- Keeps rain out of a cable pocket between two bolted aluminium plates, on a flying camera.
- The pocket is in the upper plate's underside: a 48 mm circle, joined to a channel 18 mm wide that ends in a half circle centred 54 mm from the circle's middle.
- Round the pocket runs a rebate 3 mm wide and 2 mm deep. The lower plate is flat and closes it.
- The plates must meet metal to metal, since they carry a 20 kg head.
- The joint is opened only for service, and the seal should stay on the lower plate.
- 12 a year.

Since the plates have to touch, the seal may not carry the bolts' load. It must be soft, and its squeeze must be set by the rebate. Closed-cell foam 3 mm thick goes down to 2 mm, a third of its height, with little force. Solid rubber squeezed that far would push back much harder and bulge into the pocket.

The strip is 3 mm wide and follows the keyhole outline of the pocket as one closed ring, so there is no joint to leak. A straight strip would have to be bent round the tight corners where channel and circle meet.

Laser cutting from sheet needs no die, which suits a dozen a year.

Plain foam would not stay on the lower plate when the joint is opened. So the sheet has a self-adhesive backing on one face, which goes to that plate. The plate is flat and does not place the ring, so the upper plate is first turned upside down, the ring is laid in its rebate with the adhesive outward, and the lower plate is set down on it. Foam caught outside the rebate would hold the metal faces apart.

CAD program (OpenSCAD, mm):

```openscad
// Mount seal.

$fn = 96;

MOUNT_HOLE = 48;
MOUNT_SEAL = 3;
MOUNT_SEAL_T = 3;
CABLE_WAY = 18;
CABLE_HOLE_Y = 54;

// The pocket's outline, moved outward by grow; the origin is the circle's middle.
module mount_way(grow = 0) {
    circle(MOUNT_HOLE / 2 + grow);
    hull()
        for (y = [0, -CABLE_HOLE_Y])
            translate([0, y])
                circle(CABLE_WAY / 2 + grow);
}

// the face at z = 0 is self-adhesive, and goes to the lower plate
linear_extrude(MOUNT_SEAL_T)
    difference() {
        mount_way(MOUNT_SEAL);
        mount_way();
    }
```
